Inside the oil reservoir of a portable tool, an air bag must breathe 37 cm³ in about 4 s, and one part has to both vent it and hold its fitting. Measured inward from the reservoir's outer pad, a 6.2 mm hole passes the wall and the fitting's M6 thread runs from 13.5 to 28 mm deep, with the air passage beyond it; a bonded seal 1 mm thick and 10 mm across lies on the pad. The fitting has to be drawn firmly outward into its seat, the tool works in rain and dust at any angle, and the yearly need is 3,000.

A hollow screw does both jobs. I turn it from 11 mm brass hexagon, which cuts quickly and doesn't rust shut at the vent.

The shank is 26 mm long. Allowing for the seal, it ends 25 mm below the pad and engages 11.5 mm of the fitting's thread. Only its last 14 mm are threaded; the rest passes the wall plain. Oil that gets past the fitting's seat could creep along this thread into the air passage, where the bonded seal doesn't help, so the thread goes in with sealant.

A 2.5 mm bore runs up into the head and meets a 1.5 mm hole in one flat. Opening sideways, the vent isn't a cup for rain when the head points up. At 37 cm³ in 4 s, air passes the small hole at about 5 m/s, so it hardly resists.

The bore weakens the thread, so tightening stays at 1.2 N m. That gives about 1 kN of pull over 13 mm² at the thread's root, or 77 MPa.

The model, in build123d:

```python
"""Breather screw. Hollow M6 screw: holds the bladder's nipple and vents it through a flat of its head. Its bonded seal is tight at 1.2 N m.
Origin under the head, on the seal and so 1 mm outside the pad; z points out of the reservoir."""

from math import dist, radians, tan
from build123d import *

BREATHER_FLATS = 11
BREATHER_H = 4
VENT_MOUTH_D = 1.5
BREATHER_L = 26
VENT_D = 2.5
Y = Vector(0, 1, 0)
Z = Vector(0, 0, 1)


def outline(points, plane=Plane.XY):
    """A closed sketch through (u, v) or (u, v, corner radius)."""
    with BuildSketch(plane) as sketch:
        Polygon(*[p[:2] for p in points], align=None)
        for p in points:
            if len(p) > 2:
                fillet(min(sketch.vertices(), key=lambda v: dist((v.X, v.Y), p[:2])), p[2])
    return sketch.sketch


def turn(profile, mode=Mode.ADD):
    """Revolves (radius, z) about Z."""
    revolve(outline(profile, Plane.XZ), Axis.Z, mode=mode)


def round_feature(profile, at, way, mode):
    """Revolves (radius, height) about the way, at one place or at each of a list of places."""
    with BuildPart(mode=Mode.PRIVATE) as feature:
        turn(profile)
    add([Plane(place, z_dir=way) * feature.part for place in (at if isinstance(at, list) else [at])], mode=mode)


def drill(at, way, d, depth, angle=140):
    """A drilled hole with its point."""
    round_feature([(0, 0), (d / 2, 0), (d / 2, depth), (0, depth + d / 2 / tan(radians(angle / 2)))], at, way, Mode.SUBTRACT)


r = BREATHER_FLATS / 2
with BuildPart() as screw:
    with BuildSketch():
        RegularPolygon(r, 6, major_radius=False)
    extrude(amount=BREATHER_H)
    turn([(r - 0.2, BREATHER_H), (r + 1, BREATHER_H), (r + 1, BREATHER_H - 0.7)], Mode.SUBTRACT)
    turn([(0, -BREATHER_L), (2.3, -BREATHER_L), (3, 0.7 - BREATHER_L), (3, 0), (0, 0)])
    drill((0, 0, -BREATHER_L), Z, VENT_D, BREATHER_L + BREATHER_H / 2)
    drill((0, -r, BREATHER_H / 2), Y, VENT_MOUTH_D, r, 118)

result = screw.part
```
